Two rollers run on a band round a jib's column and hold the arm level. I need the lower of the two supports that carry their pins.

Take the column's axis as datum, x toward the arm's tip.
- The band is 261 mm across and must never be touched. The bracket is pushed on from the front, along x, round a 254 mm column.
- The pins stand at (144.0, ±81.5) and have 17 mm tails, which reach 6.7 mm down into this part; below that they are M16, each with a thin nut underneath. They must turn for adjustment and stay parallel to the upper support's holes.
- On top stand the bracket's steel walls: a cross wall with its back at x = 232, 160 mm wide; a middle wall from x = 140 to it; side walls at y = ±122 from x = 62 to 140.

Each roller pushes outward with up to 8.3 kN, shared equally with the upper support. The halls are dusty and the bracket gets knocked. Yearly need: 200.

The pins load this part in its own plane, so a flat plate is enough: 12.7 mm S235, laser-cut and welded to the bracket's walls.

A 134 mm radius clears the band by 3.5 mm. The two horns end at x = 62, ahead of the column's widest point, so the bracket slides on from the front. The outline runs out to y = ±132 to carry the side walls, then tapers to 160 mm at the back, the width of the cross wall.

Half of 8.3 kN on the 6.7 mm of 17 mm tail that bears in the plate is 36 MPa, where S235 yields at 235. There are 23 mm of steel between each hole and the inner curve, and 33 mm to the sloping edge that the rollers push toward.

Welding would shift finished holes, so both are reamed to size through the welded bracket, in line with those above. The cut edges are tumbled.

The part in FreeCAD (millimetres):

```python
"""Lower saddle."""

import math

import FreeCAD as App
import Part
from FreeCAD import Vector

T13 = 12.7
BAND_D = 261
BRACKET_BACK, BRACKET_SHOULDER, BRACKET_NOSE, BRACKET_R = (232, 80), (140, 132), 62, 134
ROLLER_D, ROLLER_TURN = 70, 30
ROLLER_R = (BAND_D + ROLLER_D) / 2
PIN_TAIL = 17
PIN_THROW = 1.4
UP = Vector(0, 0, 1)


def both_sides(points):
    return [(x, -y) for x, y in points] + points[::-1]


ROLLER_PLACES = [
    App.Placement(Vector(0, 0, 0), App.Rotation(UP, s * ROLLER_TURN))
    * App.Placement(Vector(ROLLER_R, 0, 0), App.Rotation(UP, s * 90))
    for s in (1, -1)
]
PIN_SPOTS = [p.multVec(Vector(-PIN_THROW, 0, 0)) for p in ROLLER_PLACES]
holes = [Part.makeCylinder(PIN_TAIL / 2, T13 + 2, Vector(p.x, p.y, -1)) for p in PIN_SPOTS]

# The arc of BRACKET_R meets the nose at this distance from the centre line
nose_y = math.sqrt(BRACKET_R**2 - BRACKET_NOSE**2)
corners = both_sides([(BRACKET_NOSE, nose_y), (BRACKET_NOSE, BRACKET_SHOULDER[1]), BRACKET_SHOULDER, BRACKET_BACK])
points = [Vector(x, y, 0) for x, y in corners]
outline = Part.makePolygon(points)
arc = Part.Arc(points[-1], Vector(BRACKET_R, 0, 0), points[0]).toShape()

plate = Part.Face(Part.Wire(outline.Edges + [arc])).extrude(Vector(0, 0, T13))
result = plate.cut(holes)
Part.show(result)
```
